- Sliding half of a joint that lets a sensor rod float sideways but not along its axis.
- Datum: joint axis, underside of the sleeve's lip; z up, in mm.
- Sleeve of anodised aluminium: hole 5.6 in the lip, threaded bore below it with 8.25 clear.
- Rod head from above: stem 5 across, its shoulder at z=0, with an M3 stud 4.5 long below.
- The stem must move 0.3 sideways in every direction, with this part sliding on the lip.
- Spring from below, 6.5 outside, wire 0.7, pushes up at z=−2 with 6.7 N.
- A fixed spigot below ends at z=−6.5; keep 1 mm from it.
- Screwed to the head from below, through the sleeve's open end. 200 a year.

Brass slides well on anodised aluminium without grease, which suits a sensor joint, and it turns and taps cleanly from bar.

The disc is 7.6 mm across. In the 8.25 mm bore that leaves 0.32 mm all round, just more than the 0.3 mm that the stem can move, so the stem reaches the lip's hole first. Pushed fully to one side, the disc still overlaps the lip by 0.7 mm. It is 2 mm thick, and its upper face is finished in a second chucking because it is the sliding face.

Below it a 4.8 mm spigot centres the spring, which is 5.1 mm inside, and gives the M3 thread length: 5.5 mm in all, enough for the whole stud. It ends at z=−5.5 and keeps the 1 mm. Only its end can be reached during assembly, so it has a screwdriver slot 1 mm wide and 0.8 mm deep.

The model, in FreeCAD:

```python
"""Joint disc."""

import FreeCAD as App
import Part
from FreeCAD import Vector

LEAD_IN = 0.3
THREAD_LEAD_IN = 0.1
SPIGOT_D = 4.8
DISC_D, DISC_T, DISC_L = 7.6, 2, 5.5
DISC_SLOT_W, DISC_SLOT_DEPTH = 1, 0.8  # for a screwdriver, through the sleeve's mouth
STEM_THREAD_D = 3


def hole(d, depth, lead=LEAD_IN):
    """The cutter for a hole down from the origin, with a lead-in."""
    bore = Part.makeCylinder(d / 2, depth, Vector(0, 0, -depth))
    mouth = Part.makeCone(d / 2, d / 2 + lead, lead, Vector(0, 0, -lead))
    return bore.fuse(mouth)


disc = Part.makeCylinder(DISC_D / 2, DISC_T, Vector(0, 0, -DISC_T))
spigot = Part.makeCylinder(SPIGOT_D / 2, DISC_L, Vector(0, 0, -DISC_L))
disc = disc.fuse(spigot).removeSplitter()
disc = disc.makeChamfer(LEAD_IN, [e for e in disc.Edges if abs(e.CenterOfMass.z + DISC_L) < 0.01])
disc = disc.cut(hole(STEM_THREAD_D, DISC_L, lead=THREAD_LEAD_IN))
slot = Part.makeBox(
    DISC_D, DISC_SLOT_W, 2 * DISC_SLOT_DEPTH,
    Vector(-DISC_D / 2, -DISC_SLOT_W / 2, -DISC_L - DISC_SLOT_DEPTH),
)
disc = disc.cut(slot)

result = disc
Part.show(result)
```
